A robot's head stands on a small round plate well above its shoulders. Four of these posts carry that plate.

Datum: the neck's vertical axis, at the top of the shoulder beam. The posts stand on a 31 mm radius, at 0, 90, 180 and 270 degrees. The beam with a plate under it is 10 mm thick; the neck plate is 3 mm thick, and its underside is at 202.5 mm. All have 5.5 mm holes on the posts' axes.

A servo hangs between the posts, with its sides 9 mm from the axes of the nearest ones. Cables climb there too. The shoulders' servos lie on the beam, one beside each side post: each has a turning disc 37 mm out from the neck's axis, 3 to 27 mm above the beam.

A hand on the head presses down with 100 N, up to 119 mm ahead of the neck's axis. The servo that turns the head can stall at 6 N m, and the posts take that as sideways bending. The place is dry and out of sight. We build 50 robots a year, so 200 posts.

Stalling the head's servo is the harder case. Its 6 N m shared by four posts at 31 mm is 48 N sideways on each. Held at both ends, a post sees 48 x 202.5 / 2 = 4,900 N mm.

I choose 10 mm round bar in 6061-T6. At the end, where an M5 thread weakens it, that gives 4,900 / 92 = 53 MPa, far below yield. The hand on the head adds little: 11.9 N m over the 62 mm between front and rear posts is 192 N, plus a quarter of the 100 N, against a buckling load of about 8 kN even with hinged ends.

A 5 mm radius also leaves 4 mm to the head's servo, 1 mm to the discs of the shoulders' servos, and room for the cables. A 12 mm bar would touch the discs.

The drawn bar keeps its outside as it comes. The lathe only faces it to 202.5 mm and taps both ends M5, 12 mm deep. Equal lengths keep the neck plate level. Aluminium keeps the mass high up small, and in a dry place it needs no coating.

CAD program (CadQuery, mm):

```python
"""Neck post. Its foot on the beam is z = 0, and z is its own axis, 31 mm from the neck's."""

import cadquery as cq

POST_THREAD = 12
LARGE = dict(nose=15, tail=50, w=30, h=48, horn=24, side=(-30, 5), across=12)  # a shoulder's servo, which lies on the beam
SHOULDER_Z = 1248
PITCH_MODULE = 1
PITCH_TEETH = (26, 39)
PITCH_CENTRES = PITCH_MODULE * sum(PITCH_TEETH) / 2
BEAM_TOP = SHOULDER_Z - PITCH_CENTRES - LARGE["w"] / 2
NECK_PLATE_Z = 1403
NECK_POST_D = 10

POST_DRILL = POST_THREAD + 5
NECK_POST_L = NECK_PLATE_Z - BEAM_TOP
d = 5
pitch = 0.8

post = cq.Workplane("XY").circle(NECK_POST_D / 2).extrude(NECK_POST_L)
for end in ("<Z", ">Z"):
    post = post.faces(end).workplane().cboreHole(d - pitch, d, POST_THREAD, POST_DRILL)

result = post
```
